A technician opens this door by hand to exchange the battery of a driverless forklift, of which 400 are built a year. It closes an opening 460 wide and 723 high, with 30 mm corner radii, in a 5 mm steel flank, and must lie flush so that nothing catches in the aisle. Measured from the middle of the opening's lower edge, a paddle latch with a body of about 71 x 103 mm is centred 645 up, with M4 screws 46 to each side and 42 above and below; two tongues, 60 wide and centred 110 to each side, lie against the door's inner face for its lowest 50 mm and hook behind the edge below. Two stops on the flank's inner face, 60 high and level with the latch, reach 10 mm into the opening from its sides and keep the door from going in.

The door has to match a 5 mm flank, so it is a flat 5 mm plate of S235. That makes both faces flush without any fold, and it is stiff enough to need no frame. It weighs about 12.5 kg, which one person can lift off.

Laser cutting gives the outline and the latch window; the screw holes are drilled in a jig. The plate is 456 mm wide, with 2 mm of gap at the sides and top. The lower gap is only 0.3 mm, because the door stands close on the edge that its tongues hook behind. The corners repeat the opening's 30 mm radius.

The latch window is 72 x 104 with 5 mm corners, so the latch body drops in with 0.5 mm on each side. Four 4.5 mm holes take its screws. The tongues are welded to the plain inner face.

The part in build123d (millimetres):

```python
"""Battery door. y points up, and z = 0 is the inner face; the middle of the opening's lower edge is at x = -888, y = 195."""

from build123d import *

HANDS = (-1, 1)  # the signs of the two sides


def corners(u, v, centre=(0, 0)):
    return [(centre[0] + a * u, centre[1] + b * v) for a in HANDS for b in HANDS]


CUT = Mode.SUBTRACT
UPRIGHT = (Align.CENTER, Align.CENTER, Align.MIN)
CLEAR = {3: 3.4, 4: 4.5, 5: 5.5, 6: 6.6, 8: 9, 10: 11, 12: 13.5, 14: 15.5, 16: 17.5, 20: 22}
SKIN = 5
DOOR_X, DOOR_Z, DOOR_GAP = (-1118, -658), (195, 918), 2
DOOR_MIDDLE = sum(DOOR_X) / 2
LATCH_Z = 840
LATCH_PAN = (72, 104)
LATCH_SCREWS = corners(46, 42)


def area(points):
    return sum(a[0] * b[1] - b[0] * a[1] for a, b in zip(points, points[1:] + points[:1])) / 2


def profile(points, plane=Plane.XY):
    """A polygon; a third number rounds that corner."""
    points = list(points) if area(list(points)) > 0 else list(points)[::-1]
    with BuildSketch(plane) as sketch:
        Polygon(*[p[:2] for p in points], align=None)
        for u, v, *radius in points:
            if radius and radius[0]:
                fillet(sketch.vertices().sort_by_distance((u, v, 0))[0], radius[0])
    return sketch.sketch


def panel(u0, u1, v0, v1, radius=0, plane=Plane.XY):
    return profile([(u0, v0, radius), (u1, v0, radius), (u1, v1, radius), (u0, v1, radius)], plane)


def bosses(points, d, height, plane=Plane.XY, mode=Mode.ADD):
    """Cylinders that stand on the plane."""
    with Locations(plane), Locations(*points):
        Cylinder(d / 2, height, align=UPRIGHT, mode=mode)


def drill(points, d, depth, plane=Plane.XY):
    bosses(points, d, depth, plane, CUT)


with BuildPart() as door:
    extrude(panel(DOOR_X[0] + DOOR_GAP, DOOR_X[1] - DOOR_GAP, DOOR_Z[0] + 0.3, DOOR_Z[1] - DOOR_GAP, 30), SKIN)
    extrude(panel(DOOR_MIDDLE - LATCH_PAN[0] / 2, DOOR_MIDDLE + LATCH_PAN[0] / 2, LATCH_Z - LATCH_PAN[1] / 2, LATCH_Z + LATCH_PAN[1] / 2, 5), SKIN, mode=CUT)
    drill([(DOOR_MIDDLE + u, LATCH_Z + v) for u, v in LATCH_SCREWS], CLEAR[4], SKIN)

result = door.part
```
